- Job: the swivelling anchor of a swing bolt that clamps a folding drone arm open.
- Datum: the top face of the fixed plate, on the pivot's axis.
- Plate: 6 mm thick with a 6 mm hole, and reachable from below during assembly.
- Swing bolt: M4 with a plain shank of 4 mm, its axis 4.5 mm above the datum. It passes through this piece and must slide lengthwise.
- Disc springs 8 mm across sit on the bolt and press on this piece with 345 N.
- Motion: 20° by hand, on each folding.
- When released, the bolt should stay where it is left; about 10 N of drag will do.
- It must not fall out when the aircraft is turned over.
- Outdoors, wet and dusty.
- Needed: 600 a year.

A pivot, a cross hole and a flat seat for the springs are wanted in one small piece. Hexagonal stock of 7075, 8 mm across flats, brings the flat seat with it, so only the spigot has to be turned.

The spigot is 5.92 mm in diameter, 0.08 mm under its hole. The bolt's pull bends it where it enters the plate: 345 N × 4.5 mm / 20.4 mm³ = 76 MPa, which is low for 7075. It passes through the plate and has a groove for a retaining clip, 0.7 mm below the underside.

The head is 10.5 mm high, so the springs find support above and below the 4.2 mm cross hole. Beside it they find none: the flat is only 4.6 mm wide, so the first disc would rest on 39% of its rim and bend across the hole. A stainless steel washer 8 mm across and 1 mm thick, with a 4.2 mm bore, therefore goes between the flat and the springs. It moves the nut out by 1 mm, and the bolt still stands 3 mm out of it. The cross hole lets the bolt slide. A 3 mm threaded hole comes down from the top and meets it; a short nylon-tipped screw there gives the drag. It stops the bolt sliding and rolling, but not swinging, as the spigot alone would turn freely in the plate. So the groove lies low enough for the clip to squeeze a rubber O-ring, 6 mm inside and 1 mm thick, against the plate's underside. The clip is 0.7 mm thick and rests on the groove's lower side, which leaves the ring 0.8 mm. Squeezed by a fifth, the ring draws the head down with about 13 N. Friction under the head and at the clip then brakes the swing with about 13 N × 0.15 × (3.7 mm + 2.7 mm) = 12 N mm. The bolt and its lever weigh about 16 g and pull with 6 N mm at most. Anodising protects the surface.

CAD program (build123d, mm):

```python
"""Latch trunnion. The swing bolt slides in it along x, and it turns in the plate. z = 0 is 3 mm below the plate's top face."""

from build123d import *

UP = (Align.CENTER, Align.CENTER, Align.MIN)


def outline(*corners):
    """A flat face through corners (x, y) or (x, y, radius)."""
    face = Face(Wire.make_polygon([c[:2] for c in corners]))
    for x, y, radius in (c for c in corners if len(c) > 2 and c[2]):
        face = face.fillet_2d(radius, [face.vertices().sort_by_distance((x, y, 0))[0]])
    return face if face.normal_at().Z > 0 else -face


BAND_LOW = -3
LINK_Z = 7.5
LINK_EYE_BORE = 4.2
TRUNNION_FLATS = 8  # a flat is narrower than the springs, so a steel washer 8 x 4.2 x 1 lies between
TRUNNION_D = 6
TRUNNION_PLAY = 0.08
TRUNNION_TOP = 13.5
TRUNNION_END = -5.8
TRUNNION_GROOVE = (5, 0.8)
DRAG_D = 3
POST_TOP = 3


def turned_part(*profile):
    """A solid of revolution about z through corners (radius, z)."""
    with BuildPart() as part:
        with BuildSketch(Plane.XZ):
            add(outline(*profile))
        revolve(axis=Axis.Z)
    return part.part


spigot, (groove, wide) = (TRUNNION_D - TRUNNION_PLAY) / 2, TRUNNION_GROOVE
with BuildPart() as trunnion:
    with BuildSketch(Plane.XY.offset(POST_TOP)):
        RegularPolygon(TRUNNION_FLATS / 2, 6, major_radius=False, rotation=30)
    extrude(amount=TRUNNION_TOP - POST_TOP)
    top = BAND_LOW - 0.7  # room for an O-ring 6 x 1 between the plate and the clip, which brakes the swing
    add(turned_part((0, POST_TOP), (spigot, POST_TOP), (spigot, top), (groove / 2, top), (groove / 2, top - wide), (spigot, top - wide), (spigot, TRUNNION_END + 0.3), (spigot - 0.3, TRUNNION_END), (0, TRUNNION_END)))
    with Locations(Pos(0, 0, LINK_Z) * Rot(0, 90, 0)):
        Cylinder(LINK_EYE_BORE / 2, 2 * TRUNNION_FLATS, mode=Mode.SUBTRACT)
    with Locations((0, 0, LINK_Z)):
        Cylinder(DRAG_D / 2, TRUNNION_TOP, align=UP, mode=Mode.SUBTRACT)

result = trunnion.part
```
